Between two wrist links of a robot there is a 1.0 mm gap that must keep out dust and splashes. Please design the ring that fills it.

It sits round a spigot of Ø67. On one side is the end of a collar, Ø73 outside. On the other, at three of the four seams, lies a loose plastic ring of Ø74.6, which has to be pushed lightly and evenly against a turning housing; at the fourth there is a fixed tube end. The skin outside is Ø75, and nothing may stand out beyond it. The ring itself does not slide on either face. It has to stay on the spigot by itself while the next link is brought up. Temperature 0 to 50 °C, 12,000 a year.

The gap asks for something soft enough to press lightly and closed enough to seal. A flat ring of closed-cell foam does both, and at this simple shape a steel-rule die cuts it from sheet.

It is 1.5 mm thick and is squeezed by a third into the 1.0 mm gap. That takes up tolerance on both links and keeps the plastic ring against its housing as it wears.

The bore is Ø65.6, 1.4 mm under the spigot, so the ring is stretched on and holds itself during assembly. The outside is cut at Ø73.0, which allows for stretching: as the bore opens by 1.4 mm, the outside grows by about 1.3 mm. On the spigot that becomes Ø74.3: it covers nearly the whole face of the plastic ring, and stays 0.3 mm inside the skin. A ring cut at Ø74.4, about the size wanted on the spigot, would grow to Ø75.7 and stand some 0.35 mm out beyond the skin all round.

The part in CadQuery (millimetres):

```python
"""Collar cushion."""

import cadquery as cq

SKIN_R = 37.5  # of the links outside
CUSHION_T = 1.5
SPIGOT_R = 33.5

cushion = (
    cq.Workplane("XY")
    .circle(SKIN_R - 1)  # stretched, it grows to 0.3 inside the skin
    .circle(SPIGOT_R - 0.7)  # it is stretched onto its spigot
    .extrude(CUSHION_T)
)

result = cushion
```
